A gear room in a robot's wrist holds oil behind a cast cover, and this gasket seals the joint against leaks from inside and wash-down from outside. Both joint faces are milled flat and follow the same outline: a belt round two circles, of radius 137 mm at the datum and of radius 98 mm at 385 mm from it. The faces are at least 21.5 mm wide, measured inward from that edge. Twenty-two M8 screws pass through, evenly spaced on a line 12 mm inside the edge, the first half a pitch from the tip of the large end. Tightened, the joint is to close to 1.2 mm. The yearly quantity is 1,500.

Gear oil on one side and water on the other point to NBR. Sheet of 1.5 mm, closed to 1.2, is squeezed by a fifth, enough to follow two milled faces.

The gasket covers the joint almost fully, with a band 21 wide. As cut, its inner edge stays just short of both castings' edges. Rubber keeps its volume, though: closed from 1.5 to 1.2, the band spreads from 21 to about 26, some 2.5 at each edge, and a lip of up to 2 stands in the gears' room. The nearest teeth are over 30 away, so it does no harm. The 9 mm holes leave 7.5 of rubber outside the screws and 4.5 inside. The screws stand about 65 apart, which keeps the squeeze even between them.

The shape is flat and has no fine detail, so a steel-rule die cuts outline, window and all holes in one stroke. At 1,500 a year a moulded seal would need a dearer tool, and a groove in one of the castings.

The model, in CadQuery:

```python
"""Gear cover gasket."""

import math
import cadquery as cq

GASKET = (1.5, 1.2)
CLEAR = {3: 3.4, 4: 4.5, 5: 5.5, 6: 6.6, 8: 9, 10: 11, 12: 13.5, 16: 17.5, 20: 22, 24: 30}


def polar(r, angle, centre=(0, 0)):
    return (centre[0] + r * math.cos(math.radians(angle)), centre[1] + r * math.sin(math.radians(angle)))


def belt(discs, grow=0):
    """The outline that runs anticlockwise round discs (u, v, r)."""
    discs = [(u, v, r + grow) for u, v, r in discs]
    out = [math.degrees(math.atan2(b[1] - a[1], b[0] - a[0]) - math.acos((a[2] - b[2]) / math.dist(a[:2], b[:2])))
           for a, b in zip(discs, discs[1:] + discs[:1])]
    path = cq.Workplane("XY").moveTo(*polar(discs[0][2], out[-1], discs[0][:2]))
    for k, (u, v, r) in enumerate(discs):
        after = discs[(k + 1) % len(discs)]
        sweep = (out[k] - out[k - 1]) % 360
        path = path.threePointArc(polar(r, out[k - 1] + sweep / 2, (u, v)), polar(r, out[k], (u, v)))
        path = path.lineTo(*polar(after[2], out[k], after[:2]))
    return path.wire()


def along_rim(discs, inset, count):
    """Evenly spaced spots inside the edge of an outline, the first half a step past its front."""
    rim = cq.Face.makeFromWires(belt(discs, -inset).val()).outerWire()
    first = max(range(1000), key=lambda k: rim.positionAt(k / 1000).x) / 1000
    spots = [rim.positionAt((first + (k + 0.5) / count) % 1) for k in range(count)]
    return [(round(p.x, 1), round(p.y, 1)) for p in spots]


WRIST_RIM = 22
RIGHT_SIDE = [(0, 0, 137), (-385, 0, 98)]
RIGHT_SCREWS = along_rim(RIGHT_SIDE, 12, 22)


def gasket(outline, rim, thickness, d, screws):
    window = belt(outline, -rim).extrude(thickness)
    holes = cq.Workplane("XY").pushPoints(screws).circle(d / 2).extrude(thickness)
    return belt(outline).extrude(thickness).cut(window).cut(holes)


result = gasket(RIGHT_SIDE, WRIST_RIM - 1, GASKET[0], CLEAR[8], RIGHT_SCREWS)
```
